- Upper load level in a delivery robot's cabin; staff lift it out by hand to clean it or to change its height.
- Rests on two ledges, each 550 long and 20 wide, whose inner edges are 400 apart.
- Must pass a door opening 440 wide. The next ledges above begin 90 higher.
- Must not slide off the ledges when the robot brakes or stands on a ramp of 1 in 12.
- Three angle ribs, 20 high and 392 long, are welded across underneath.
- The cabin is 627 deep; a lamp takes 34 of that at the back.
- Load: 500 N of trays, spread.
- Daily disinfectant, ultraviolet light.
- 200 a year.

Staff need no tools here, so the shelf simply lies on its ledges and holds itself. Its front and back edges are turned down 20 mm below the ledges' top. They drop past the ledge ends with 2.25 mm of play each, so braking cannot slide it off, and a 25 mm lift frees it.

The same two bends stiffen the sheet across the 400 mm gap, together with the welded ribs, and turn the raw front edge downward, out of the way of hands that reach in. Fingers that lift the shelf still close on that edge and on the two cut sides, which the laser leaves sharp. So all the sheet's cut edges are deburred and broken by at least 0.3 mm, on both faces, before it is bent. The ribs' designer is asked for the same 0.3 mm on the ribs' cut edges, which fingers can reach from below.

It is 1.5 mm stainless 304, laser cut, deburred and bent, because plastic would suffer under the lamp. At 438 mm wide it passes the opening with 1 mm on each side. The top is plain and has no holes. Spread across the 400 mm gap, the 500 N load bends the shelf with 500 × 400 / 8 = 25 000 N mm. The three ribs alone, angles of 20 × 20 × 1.5 mm with a section modulus of about 155 mm³ each, bear that at 54 MPa, about a quarter of the 205 MPa at which 304 yields. This estimate leaves out the welds, so the loaded shelf must still be tested. The model below still lacks the three ribs.

The model, in FreeCAD:

```python
"""Shelf. Its turned-down edges drop over the ends of the ledges."""

import FreeCAD as App
import Part
from FreeCAD import Vector

SLOT_Z = (175, 232)
DECK_Z = SLOT_Z[1]
DECK_T = 5
DECK_TOP = DECK_Z + DECK_T
PROFILE = 30
CABIN_X = 220
CABIN_FLOOR_T = 1.5
RAIL_SPACER = (25, 8.4, 20)
OPENING_TOP = 880
LEDGE = 20
LEDGE_Y = (-290, 260)
SHELF_T = 1.5
CABIN_Z = DECK_TOP + 2 * PROFILE + RAIL_SPACER[2]
OPENING = (CABIN_X, CABIN_Z + CABIN_FLOOR_T, OPENING_TOP)  # flush with the floor, so that a spill is wiped straight out


def rounded_block(y0, y1, top, radius):
    """Block across the opening, from the lower end of the ledges to top, with its two long top edges rounded."""
    half = OPENING[0] - 1
    block = Part.makeBox(2 * half, y1 - y0, top + LEDGE, Vector(-half, y0, -LEDGE))
    edges = [e for e in block.Edges if e.BoundBox.XLength > 1 and e.CenterOfMass.z > -LEDGE / 2]
    return block.makeFillet(radius, edges)


t, (a, b) = SHELF_T, (LEDGE_Y[0] - 3, LEDGE_Y[1] + 3)
# a sheet t thick whose middle runs down at a and b, bent at an inside radius of t
outside = rounded_block(a - t / 2, b + t / 2, t, 2 * t)
inside = rounded_block(a + t / 2, b - t / 2, 0, t)

result = outside.cut(inside)  # all cut edges are deburred and broken by at least 0.3, which is not modelled
Part.show(result)
```
